- Carries the right pipette head up and down its column, driven by a lead screw.
- Datum: column centre line; x outward, y to the rear; z = 0 where the slide lands on the foot plate.
- Runner: face at x = -4, from y = -16.5 to its datum side at y = 10.5; 45.4 mm long, centred at z = 24. M3 threads 3.5 mm deep at y = -13 and 7, z = 14 and 34.
- Nut: axis x = 0, y = 18, barrel 10.2 mm, M3 screws at x = ±8; flange rests at z = 48.
- Bridge: rests at z = 48; M4 screws at (-20, 20) and (-11, -6), 3 mm dowels at (-20, 11) and (-21, -12).
- Tip cones: x = -58, y = 0, z = -148; 80 N upward; wells must be met within 0.5 mm.
- Room: x = -33 to 11.5, y = -17.3 to 34.
- 150 a year.

Runner, nut and bridge meet in this block, and the cones hang 172 mm below the runner's centre. Small angles count, so it is milled from 6061, then anodised.

A shoulder at y = 10.5 lies against the runner's datum side. Without it the play in the 3.4 mm screw holes would let the slide turn by 0.2 / 14.1 = 0.014 rad and put the cones 2.4 mm off.

The shoulder belongs to an arm that reaches out round the lead screw, with a 10.5 mm bore for the nut. It ends 1 mm short of the column's wall. That leaves only 1 mm of metal outside the nut's outer screw.

The block is 48 mm high, 1.3 mm longer than the runner at each end, so the block lands on the foot plate and not the runner.

Long M3 screws pass through 22 mm to the runner. The 80 N acts 58 mm from the screw: 4640 / 20 / 2 = 116 N on each of two. Two reamed blind holes, 7 mm deep, hold the bridge's dowels.

The model, in FreeCAD:

```python
"""Right slide."""

import FreeCAD as App
import Part
from FreeCAD import Vector

LEFT = Vector(-1, 0, 0)
UP = Vector(0, 0, 1)
SIDES = (-1, 1)
CLEAR = {2.5: 2.9, 3: 3.4, 4: 4.5, 5: 5.5, 8: 9}  # clearance holes
DOWEL_IN = 7
DOWEL_SEAT = 2.97
RAIL_12 = dict(w=12, h=8, pitch=25, top=13, gap=3, wide=27, long=45.4, holes=20, deep=3.5)
SEAT_X = 9
Z_RAIL_Y = -3
Z_SCREW_Y = 18
SLIDE_H = 48
SLIDE_X = -26
SLIDE_HOLES = [(-20, 20), (-11, -6)]
SLIDE_FACE, BRIDGE_DOWELS = SEAT_X - RAIL_12["top"], [(-20, 11), (-21, -12)]
SLIDE_FRONT, SHOULDER_Y = (Z_RAIL_Y + s * RAIL_12["wide"] / 2 for s in SIDES)
Z_NUT_HOLES = [(s * 8, Z_SCREW_Y) for s in SIDES]


def flat(z, points):
    return [Vector(x, y, z) for x, y in points]


def sideways(x, points):
    return [Vector(x, y, z) for y, z in points]


def corners(w, h, at=(0, 0)):
    return [(at[0] + a * w / 2, at[1] + b * h / 2) for a in SIDES for b in SIDES]


def drill(shape, places, d, depth, way=UP):
    """Holes from places into the shape, where way points out of it."""
    return shape.cut([Part.makeCylinder(d / 2, depth, place, -way) for place in places])


def ream(shape, places, d, depth):  # blind, with room under the reamer
    shape = drill(shape, places, round(d - 0.2, 1), depth + 1)
    return drill(shape, places, d, depth)


def block(xs, ys, zs):
    return Part.makeBox(xs[1] - xs[0], ys[1] - ys[0], zs[1] - zs[0], Vector(xs[0], ys[0], zs[0]))


p = block((SLIDE_X, SLIDE_FACE), (SLIDE_FRONT, SHOULDER_Y), (0, SLIDE_H))
p = p.fuse(block((SLIDE_X, 10.5), (SHOULDER_Y, 28), (0, SLIDE_H))).removeSplitter()
p = drill(p, flat(SLIDE_H, [(0, Z_SCREW_Y)]), 10.5, SLIDE_H)
p = drill(p, flat(SLIDE_H, Z_NUT_HOLES), 3, 10)
p = drill(p, flat(SLIDE_H, SLIDE_HOLES), 4, 12)
rail_holes = corners(RAIL_12["holes"], RAIL_12["holes"], (Z_RAIL_Y, SLIDE_H / 2))
p = drill(p, sideways(SLIDE_X, rail_holes), CLEAR[3], SLIDE_FACE - SLIDE_X, LEFT)
p = ream(p, flat(SLIDE_H, BRIDGE_DOWELS), DOWEL_SEAT, DOWEL_IN)

result = p
Part.show(result)
```
